The hand holds this part while cranking a table up, 80 turns at a time, so it must spin freely on its pin and be pleasant to hold.

Datum: the shoulder on which it stands, a flat 9 mm across. From there the steel pin is 6.5 mm thick up to 24 mm, tapers within 1 mm to 4.7 mm, and ends at 43.2 mm. An M3 button-head screw with a 5.7 mm head closes the end and keeps the grip on.

Folded away, the grip lies beside the crank's arm under a lid, so nothing may exceed 16 mm in diameter.

The hand pushes with up to 50 N. Dry rooms, greasy fingers. One for each column, 3,000 a year.

Brass runs well on a steel pin without a bush, turns quickly from bar and takes chrome, which suits a part that is handled daily.

The outside is a single arc: 9 mm at the foot to match the shoulder, 15 mm at the belly 20 mm up, and 7 mm at the tip. That fills the fingers and stays 1 mm inside the folded room.

The bore follows the pin with 0.1 mm of play: 6.6 mm for the first 25 mm, then 4.8 mm to the tip. The step between them has the drill's own 118° point, so both diameters are drilled from the foot. At 50 N the long journal sees only 50 / (6.5 × 24) = 0.3 MPa.

At 43 mm long the grip has 0.2 mm of end play under the screw. The 4.8 mm tip bore is smaller than the 5.7 mm head, so the head holds it on.

The part in build123d (millimetres):

```python
"""Grip."""

import math
from build123d import *

DRILL_POINT = 118
LEAD_IN = 0.5
CRANK_D = 15
NECK = 9
GRIP_L, GRIP_BELLY, GRIP_TIP, GRIP_PLAY = 43, 20, 7, 0.1
JOURNAL_D, JOURNAL_L, JOURNAL_TIP = 6.5, 24, 4.7


def slope(degrees):
    return math.tan(math.radians(degrees))


GRIP_ARC = [(NECK / 2, 0), (CRANK_D / 2, GRIP_BELLY), (GRIP_TIP / 2, GRIP_L)]
GRIP_BORE, GRIP_TIP_BORE, GRIP_BORE_L = JOURNAL_D + GRIP_PLAY, JOURNAL_TIP + GRIP_PLAY, JOURNAL_L + 1

step = (GRIP_BORE - GRIP_TIP_BORE) / 2 / slope(DRILL_POINT / 2)
with BuildPart() as grip:
    with BuildSketch(Plane.XZ):
        with BuildLine():
            ThreePointArc(*GRIP_ARC)
            Polyline(GRIP_ARC[-1], (GRIP_TIP_BORE / 2, GRIP_L), (GRIP_TIP_BORE / 2, GRIP_BORE_L + step), (GRIP_BORE / 2, GRIP_BORE_L), (GRIP_BORE / 2, LEAD_IN / 2), (GRIP_BORE / 2 + LEAD_IN / 2, 0), GRIP_ARC[0])
        make_face()
    revolve(axis=Axis.Z)

result = grip.part
```
